- A fixed knife, 10 mm thick, is bolted between two steel cheeks that are welded to a mixing tub's outer wall. The cheeks stand 13 mm apart, give or take what the welds pull. The knife must go in loose and end up tight.
- This part fills the room on one side of the knife.
- From the wall's outer face and the knife's mid-length: two M12 bolts at 42 mm out, 115 mm either side.
- The cheeks reach 70 mm out and are 290 mm long at their outer edge. Stay 5 mm off the wall, for the weld.
- The bolts clamp with about 30 kN each.
- Silage acid; the knife is changed when blunt.
- Four per robot, 400 a year.

The room left is 13 - 10 = 3 mm, half on each side, so this is a 1.5 mm sheet. Without it the bolts would have to bend the cheeks in by 1.5 mm each and strain their welds. Thinner or thicker sheets cut to the same outline take up whatever the welding has pulled.

It covers nearly the whole cheek, 64 mm by 290, starting 6 mm off the wall. The knife is then backed along its length. Two washers would hold it at the bolts only and let it rock when hay hits the edge.

304 sheet resists the acid and doesn't creep under the clamp, as plastic would. Two 13.5 mm holes let the M12 bolts through and keep the shim in place. The corners are rounded to 12 mm, for the fingers that push it in. It is laser cut, with nothing to bend or machine.

The model, in FreeCAD:

```python
"""Knife shim."""

import FreeCAD as App
import Part
from FreeCAD import Vector

COUNTER_L = 300
COUNTER_BOLTS = (42, 230)
KNIFE_SHIM_T = 1.5  # on each side of a counter knife; thinner or thicker ones take up what the cheeks pull in welding


CLEAR = {3: 3.4, 4: 4.5, 5: 5.5, 6: 6.6, 8: 9, 10: 11, 12: 13.5, 14: 15.5, 16: 17.5}  # clearance hole for each screw size


def drill(shape, points, d, depth):
    """Holes right through, up from z = 0."""
    return shape.cut([Part.makeCylinder(d / 2, depth + 2, Vector(x, y, -1)) for x, y in points])


def brick(x, y, z, r=0):
    box = Part.makeBox(x[1] - x[0], y[1] - y[0], z[1] - z[0], Vector(x[0], y[0], z[0]))
    if not r:
        return box
    return box.makeFillet(r, [e for e in box.Edges if e.BoundBox.ZLength > (z[1] - z[0]) / 2])


COUNTER_SPOTS = [(COUNTER_BOLTS[0], side * COUNTER_BOLTS[1] / 2) for side in (-1, 1)]

p = brick((COUNTER_BOLTS[0] - 36, COUNTER_BOLTS[0] + 28), (5 - COUNTER_L / 2, COUNTER_L / 2 - 5), (0, KNIFE_SHIM_T), 12)
p = drill(p, COUNTER_SPOTS, CLEAR[12], KNIFE_SHIM_T)

result = p
Part.show(result)
```
